A prosthetic knee turns on two of these pins; 4,000 a year are needed.

Take the seat face in the far side bar as zero, with the axis running toward the near bar:
- Far bar: 10 mm H6 bore from 0 to 6.5. The pin must not turn or slip here.
- Two greased bronze bushes, reamed to 10 mm H7, lie between 6.5 and 38.1.
- Near bar: the same 10 mm bore from 38.1 to 44.6. It slides on and is drawn inward as the bushes' flanges wear.
- An M6 screw enters from the near end and reaches back to 31.5. It sets the clamping.
- An M4 screw from the far end must reach the M6 screw's tip and jam it.
- The far bar's recess is 14 mm across; leave 2 mm free under the M4 screw's head, whose underside is at −3.5.

Each bar puts up to 5.7 kN across the pin. Sweat gets in.

The near end is the weak place: an M6 thread hollows the pin just where the bar loads it. With 5.7 kN on an arm of about 6 mm, 34 N m over 85 mm³ gives some 400 MPa at the surface. I turn it from stainless 420, harden the skin by induction and grind it, which also suits a journal in bronze.

The journal is 9.98 mm. The far seat is 10.03 mm, a press fit, reached over a 0.6 mm ramp so that it enters without scraping. A head 13.5 mm across and 1.2 mm thick sets the depth, with a relief groove behind it so that it seats flat.

Under its head the pin is 44.1 mm long, 0.5 mm short of the near bar's seat face. The bar can follow the wear before the clamping hardware touches the pin.

The M6 thread is 16 mm deep. A 5 mm bore continues to the last 10 mm, which are tapped M4, so the jamming screw passes straight through.

The part in build123d (millimetres):

```python
"""Front axle. The head bears on z = 0; the friction screw enters at the top, the lock screw at the head."""

from build123d import *

ON_BASE = (Align.CENTER, Align.CENTER, Align.MIN)
M6_CORE = 5
BODY_W = 30
LEAD_IN = 0.3
BAR_BOSS_T = 13.5
RECESS_DEPTH = 7
CONE_FLANGE = (21.4, 0.8)  # across, thick
BAR_Y = BODY_W / 2 + CONE_FLANGE[1]
EYE_L = BAR_BOSS_T - RECESS_DEPTH
RECESS_Y = BAR_Y + EYE_L
AXLE_D = 9.98
AXLE_SEAT_D = 10.03  # pressed into the far bar
RAMP = 0.6  # leads from a journal up to a press seat
AXLE_SHORT = 0.5  # of the near recess, so that the bar follows the flanges' wear
AXLE_L = 2 * RECESS_Y - AXLE_SHORT
AXLE_HEAD = (13.5, 1.2)
AXLE_RELIEF = (9.5, 0.9)
AXLE_M6_DEPTH = 16
AXLE_M4_DEPTH = 10
FRICTION_SCREW = (6, 16, 10, 4, 5)  # DIN 6912: thread, length, head across and high, key
LOCK_SCREW = (4, 35, 7, 2.8)  # ISO 4017: thread, length, flats, head height; its head stays over 2 mm off the axle

with BuildPart() as axle:
    Cylinder(AXLE_D / 2, AXLE_L, align=ON_BASE)
    chamfer(axle.edges().group_by(Axis.Z)[-1], LEAD_IN)
    Cylinder(AXLE_SEAT_D / 2, EYE_L - RAMP, align=ON_BASE)
    with Locations((0, 0, EYE_L - RAMP)):
        Cone(AXLE_SEAT_D / 2, AXLE_D / 2, RAMP, align=ON_BASE)
    with Locations((0, 0, -AXLE_HEAD[1])):
        Cylinder(AXLE_HEAD[0] / 2, AXLE_HEAD[1], align=ON_BASE)
    chamfer(axle.edges().group_by(Axis.Z)[0], LEAD_IN)
    with BuildSketch():
        Circle(AXLE_HEAD[0] / 2)
        Circle(AXLE_RELIEF[0] / 2, mode=Mode.SUBTRACT)
    extrude(amount=AXLE_RELIEF[1], mode=Mode.SUBTRACT)
    with Locations((0, 0, AXLE_L)):
        Hole(FRICTION_SCREW[0] / 2, AXLE_M6_DEPTH)
        Hole(M6_CORE / 2, AXLE_L + AXLE_HEAD[1] - AXLE_M4_DEPTH)
        Hole(LOCK_SCREW[0] / 2)

result = axle.part
```
